The sleeve is the fixed inner race of a hollow rotary table, and the passage for the customer's lines. All heights are from its foot.

It stands in a 48 mm bore, 3.5 mm deep, over a 33 mm hole in the housing. Six M3 screws come up through the floor on a 40 mm circle and enter by 5.7 mm. A 46 × 1 mm O-ring must seal foot against bore.

Rollers of 5 × 4.8 mm, crossed at 90° in turn, run on a 49 mm circle at height 15. The outer race's lands are 49.8 mm across. A lip seal for a 38 mm shaft, 52 mm outside, turns with the table between heights 19.5 and 23.5, at up to 400 rpm. Fixtures may reach down to height 24.5.

The load is 500 N axially, 21 N m of tilt and, at peak torque, 1.1 kN sideways at height 4.5. We build 1,200 a year.

Raceway and seal land both need a hard, ground surface, so the sleeve is 100Cr6, turned from tube, tapped, hardened at those two places and ground.

The raceway is a 90° vee centred at height 15, with a 1 mm groove at its root for the grinding wheel to run out. The lands beside it are 48.2 mm across, 0.8 mm clear of the outer race. Behind the root 4.5 mm of wall remain to the 33 mm bore, which continues the housing's hole.

Above height 19 the sleeve narrows to the 38 mm neck and ends at 24, below the fixture. A 30° lead-in at its top lets the seal lip slide on.

The foot is 47.98 mm across. Its groove, 46.4 mm at the bottom, squeezes the 1 mm cord by a fifth. The M3 threads are 6.5 mm deep and blind, and stop well below the raceway.

The part in build123d (millimetres):

```python
"""Centre sleeve. Fixed inner race and cable passage. Origin on its axis, in the foot."""

import math
from build123d import *

EDGE = 0.3  # broken outer edges
SEAL_LEAD = 0.7  # length of the 30 degree lead-ins that a lip seal passes
SEAL_RAMP = SEAL_LEAD * math.tan(math.radians(30))
ROOT_R = 0.6  # inside corners of hardened pieces
MOUTH = 0.2  # chamfer at the mouth of a hole
DRILL_POINT = 140
PITCH = {2: 0.4, 2.5: 0.45, 3: 0.5, 4: 0.7, 5: 0.8, 8: 1.25}
SLIP = 0.02  # play of pilots
BORE = 33
UNDERCUT_W = 1
RACE_D, RACE_H, RACE_GAP = 49, 15, 0.8  # roller circle, its height, and the gap between the lands of both races
ROLLER_D = 5
VEE = ROLLER_D / math.sqrt(2)  # from the roller circle to the apex of a raceway
SLEEVE_H, SLEEVE_NECK_D = 24, 38
FOOT_D, FOOT_H = 48, 4
SLEEVE_SHOULDER_H = 19
SLEEVE_PCD = 40
SLEEVE_M = 3
SLEEVE_DEPTHS = (6.5, 7.5)
SLEEVE_SCREW_ANGLES = range(30, 360, 60)
FOOT_GROOVE_D = 46.4
FOOT_GROOVE_W = 1.4
FOOT_GROOVE_H = 1.6


def polar(radius, angle):
    return radius * math.cos(math.radians(angle)), radius * math.sin(math.radians(angle))


def turned(profile):
    """A solid of revolution about Z from (radius, height) corners; a third number rounds the corner."""
    with BuildPart() as part:
        with BuildSketch(Plane.XZ) as section:
            Polygon(*[corner[:2] for corner in profile], align=None)
            for r, z, radius in (corner for corner in profile if len(corner) == 3):
                fillet(section.vertices().sort_by_distance((r, z, 0))[0], radius)
        revolve(section.sketch, Axis.Z)
    return part.part


def drill_tip(d):
    return d / 2 / math.tan(math.radians(DRILL_POINT / 2))


def tap_drill(m):
    return round(m - PITCH[m] + 0.001, 1) if m > 2.5 else m - PITCH[m]


def tapped(m, depths, mouth=MOUTH):
    """The room of a blind thread below z = 0: countersink, thread, core hole and drill point."""
    (thread, drill), core = depths, tap_drill(m)
    return turned([(0, 0), (m / 2 + mouth, 0), (m / 2, -mouth), (m / 2, -thread), (core / 2, -thread), (core / 2, -drill), (0, -drill - drill_tip(core))])


def from_below(points, z=0):
    return [Pos(x, y, z) * Rot(180, 0, 0) for x, y in points]


def raceway(side):
    """Corners of a 90 degree raceway with its root groove, from below. side: 1 in the ring, -1 in the sleeve."""
    land = RACE_GAP / 2
    flank = [(land, land - VEE), (VEE - UNDERCUT_W / 2, -UNDERCUT_W / 2), (VEE, -UNDERCUT_W / 2)]
    return [(RACE_D / 2 + side * dr, RACE_H + dz) for dr, dz in flank + [(dr, -dz) for dr, dz in reversed(flank)]]


bore, foot, land, neck = BORE / 2, (FOOT_D - SLIP) / 2, (RACE_D - RACE_GAP) / 2, SLEEVE_NECK_D / 2
groove = [FOOT_GROOVE_H + side * FOOT_GROOVE_W / 2 for side in (-1, 1)]
with BuildPart() as part:
    add(turned([
        (bore, EDGE), (bore + EDGE, 0), (foot - EDGE, 0), (foot, EDGE),
        (foot, groove[0]), (FOOT_GROOVE_D / 2, groove[0]), (FOOT_GROOVE_D / 2, groove[1]), (foot, groove[1]),
        (foot, FOOT_H), (land, FOOT_H), *raceway(-1), (land, SLEEVE_SHOULDER_H), (neck, SLEEVE_SHOULDER_H, ROOT_R),
        (neck, SLEEVE_H - SEAL_LEAD), (neck - SEAL_RAMP, SLEEVE_H), (bore + EDGE, SLEEVE_H), (bore, SLEEVE_H - EDGE),
    ]))
    hole = tapped(SLEEVE_M, SLEEVE_DEPTHS)
    with Locations(*from_below([polar(SLEEVE_PCD / 2, a) for a in SLEEVE_SCREW_ANGLES])):
        add(hole, mode=Mode.SUBTRACT)

result = part.part
```
